When a technician frees an optical module, something must push it off the catch, and that is this part's only job. Taking y from the port's mouth and z from the board, the module's flat rear is pressed in to y = 47.5, where it must meet 11.5 to 22 N, and lies latched at 47.25; the port's side walls, 0.25 thick with inner faces 14.0 apart, have slots 2.15 high and 0.35 wide centred on z = 7.45 whose rear edges lie at y = 48.0. A connector reaches up to z = 5.4 below, the roof is at 9.45, the rear wall at y = 48.55, the air is at 0 to 55 °C, and 200,000 are used a year.

There is barely a millimetre between the pressed module and the rear wall, so a coil is out and a flat leaf across the port fits. It is bowed toward the module: a flat middle about 7 mm long, then legs leaning back at 22° to the wall slots. Its front stands at y = 46.3, which gives 1.2 mm of stroke.

I estimate 16 N at full stroke. Each leg then carries 8 N at 3.6 mm, and in a section 3.7 x 0.2 mm that is about 1,200 MPa. Only very hard strip takes this, so it is stainless 301 with a yield of 1,500 MPa. Hard strip cracks in tight bends, hence an inside radius of 1 mm, five thicknesses.

The 3.7 mm width leaves 0.2 mm over the connector. The ends narrow to 2 mm tabs that slide in the slots as the leaf flattens. A progressive die makes it, and tumbling takes the burrs off. Latched, the force drops to about 12 N, near the lower limit.

The model, in OpenSCAD:

```openscad
/*
Kick-out spring. Kick-out spring: a bowed leaf over the connector, whose tabs slide in slots of the cage's walls.

x = 0 is the port's middle and y runs from its mouth; z = 0 is the middle of the leaf's width, 7.45 above the board.
*/

$fn = 96;

EJECTOR_Y = 46.3;
EJECTOR_W = 3.7;
EJECTOR_T = 0.2;
EJECTOR_R = 1;
EJECTOR_KNEE = 3.5;
EJECTOR_ANGLE = 22;
EJECTOR_SHOULDER = 6.65;
EJECTOR_TIP = 7.65;
EJECTOR_TAB = 2;

// An outline from the corners of its right half.
function mirrored(half) =
    concat(half, [for (i = [len(half) - 1 : -1 : 0]) [-half[i][0], half[i][1]]]);

// The middle line of the kick-out spring's leg.
function ejector_y(x) =
    EJECTOR_Y + EJECTOR_T / 2 + (x - EJECTOR_KNEE) * tan(EJECTOR_ANGLE);

// The right knee's arc of radius r, from the middle of the leaf to the leg.
function knee(r) =
    let (
        x = EJECTOR_KNEE - (EJECTOR_R + EJECTOR_T / 2) * tan(EJECTOR_ANGLE / 2),
        y = EJECTOR_Y + EJECTOR_T + EJECTOR_R,
        steps = ceil($fn * EJECTOR_ANGLE / 360)
    )
    [for (i = [0 : steps])
        let (a = EJECTOR_ANGLE * i / steps)
        [x + r * sin(a), y - r * cos(a)]];

function reversed(points) = [for (i = [len(points) - 1 : -1 : 0]) points[i]];

// The bowed strip, with its legs cut square at the given end of their middle line.
module bow(end, width) {
    dx = EJECTOR_T / 2 * sin(EJECTOR_ANGLE);
    dy = EJECTOR_T / 2 * cos(EJECTOR_ANGLE);
    // inside of the knees, then outside
    outline = mirrored(concat(
        knee(EJECTOR_R),
        [
            [end - dx, ejector_y(end) + dy],
            [end + dx, ejector_y(end) - dy]
        ],
        reversed(knee(EJECTOR_R + EJECTOR_T))
    ));
    linear_extrude(height = width, center = true)
        polygon(outline);
}

// The corner beside a tab, from the shoulder to beyond the tip.
module tab_notch() {
    translate([EJECTOR_SHOULDER, ejector_y(EJECTOR_SHOULDER), EJECTOR_TAB / 2])
        rotate([0, 0, EJECTOR_ANGLE])
            translate([0, -EJECTOR_T, 0])
                cube([2 * (EJECTOR_TIP - EJECTOR_SHOULDER), 2 * EJECTOR_T, EJECTOR_W / 2]);
}

module leaf() {
    difference() {
        bow(EJECTOR_TIP, EJECTOR_W);
        for (mx = [0, 1], mz = [0, 1])
            mirror([mx, 0, 0])
                mirror([0, 0, mz])
                    tab_notch();
    }
}

leaf();
```
